A 3.8 kg servo motor drives a saw carriage's ball screw, and this bracket holds it in line with the screw at the end of a machine bed. Heights are from the bracket's seat and lengths from the deck's front edge: the screw's axis is 34 mm up; the seat has a side stop 45 mm from the axis and M8 threads 35 mm to each side at 28 and 62 mm; the motor's 80 mm square flange, with a 70 mm spigot and four M6 screws on a 90 mm circle, lies 14 mm in front of the edge; a coupling of 40 mm diameter fills 5 to 71 mm and is tightened from above; the screw's end block begins at 99 mm; and a shield is held by two M5 screws 32 mm apart, 71 mm up, on a face at 8 mm. Peak torque is 5,400 N × 10 mm / 2π = 8.6 N m, and 20 are needed yearly.

What counts here is that motor and screw stay in line, because any error bends the coupling at every turn. The bracket is one piece, milled from 90 mm square S235 bar. The sole and the side that lies against the stop are cut first, then the spigot's seat, square to both, 34 mm above the sole and 45 mm from that side. The far wall gives up the little that this cut takes off the bar's width.

The motor's flange reaches 40 − 34 = 6 mm below the seat. The 22 mm front plate therefore hangs 12 mm down over the deck's edge, with a 0.5 mm gap, so that the sole and not the edge locates it.

Behind the plate is a bay 50 mm wide, with 5 mm on each side of the coupling. It is open above for the coupling's screws and at the rear for the ball screw. The two side walls, about 20 mm thick and 52 mm high, take the M8 screws, whose heads are sunk 13 mm. The bracket ends at 98 mm, 1 mm before the end block.

The model, in CadQuery:

```python
"""Servo bracket."""

import cadquery as cq

SUPPORT_Z = 34
SUPPORT_HOLE_X = 35
SERVO_Y = -14
SERVO_PCD = 90
SERVO_SPIGOT = 70
BRACKET_W = 90
BRACKET_PLATE_T = 22
BRACKET_H = 52
BRACKET_END_Y = 98
BRACKET_SCREWS_Y = (28, 62)
BRACKET_STEP, BRACKET_STEP_Y = 1, 46
BRACKET_BAY_W, BRACKET_FLOOR, COUPLING_ROOM, BRACKET_GAP, BRACKET_SINK_D = 50, 8, 46, 0.5, 15
BRACKET_SINK = 13
SHIELD_T = 3
SHIELD_Z = (-78, 84)
SHIELD_SCREW = (16, 71)
CLEAR = {3: 3.4, 4: 4.5, 5: 5.5, 6: 6.6, 8: 9, 10: 11, 12: 13.5, 16: 17.5}
COARSE = {3: 0.5, 4: 0.7, 5: 0.8, 6: 1, 8: 1.25, 10: 1.5, 12: 1.75, 16: 2, 20: 2.5, 24: 3}


def core_size(d):
    return round(d - COARSE[d], 1)


def tap_blind(starts, d, depth):
    """A blind thread; its core is drilled three pitches deeper."""
    return starts.cboreHole(core_size(d), d, depth, depth + 3 * COARSE[d])


plate_end, top = SERVO_Y + BRACKET_PLATE_T, SHIELD_Z[1] - SHIELD_T - 3

bracket = (
    cq.Workplane("YZ")
    .polyline([
        (SERVO_Y, -12),
        (-BRACKET_GAP, -12),
        (-BRACKET_GAP, 0),
        (BRACKET_END_Y, 0),
        (BRACKET_END_Y, BRACKET_H),
        (plate_end, BRACKET_H),
        (plate_end, top),
        (SERVO_Y, top),
    ])
    .close()
    .extrude(BRACKET_W / 2, both=True)
)

steps = (
    cq.Workplane("XY", origin=(0, (SERVO_Y + BRACKET_STEP_Y) / 2, (top - 12) / 2))
    .pushPoints([(-BRACKET_W / 2, 0), (BRACKET_W / 2, 0)])
    .box(2 * BRACKET_STEP, BRACKET_STEP_Y - SERVO_Y, top + 12)
)
bay = (
    cq.Workplane("XY", origin=(0, plate_end, BRACKET_FLOOR))
    .box(BRACKET_BAY_W, BRACKET_END_Y - plate_end, BRACKET_H - BRACKET_FLOOR, centered=(True, False, False))
    .edges("|Z and <Y")
    .fillet(10)
)
bracket = bracket.cut(steps).cut(bay)

# servo 80 input
servo_face = cq.Workplane("XZ", origin=(0, SERVO_Y, SUPPORT_Z))
bracket = (
    bracket.copyWorkplane(servo_face)
    .pushPoints([(0, 0)])
    .cboreHole(COUPLING_ROOM, SERVO_SPIGOT, 4, BRACKET_PLATE_T + 10)
)
bracket = bracket.faces("<Y").edges("%CIRCLE").chamfer(0.5)
bracket = tap_blind(bracket.copyWorkplane(servo_face).polarArray(SERVO_PCD / 2, 45, 360, 4), 6, 10)

bracket = (
    bracket.copyWorkplane(cq.Workplane("XY", origin=(0, 0, BRACKET_H)))
    .pushPoints([(s * SUPPORT_HOLE_X, y) for s in (-1, 1) for y in BRACKET_SCREWS_Y])
    .cboreHole(CLEAR[8], BRACKET_SINK_D, BRACKET_SINK, BRACKET_H)
)

bracket = tap_blind(
    bracket.copyWorkplane(cq.Workplane("ZX", origin=(0, plate_end, 0)))
    .pushPoints([(SHIELD_SCREW[1], s * SHIELD_SCREW[0]) for s in (-1, 1)]),
    5,
    12,
)

result = bracket
```
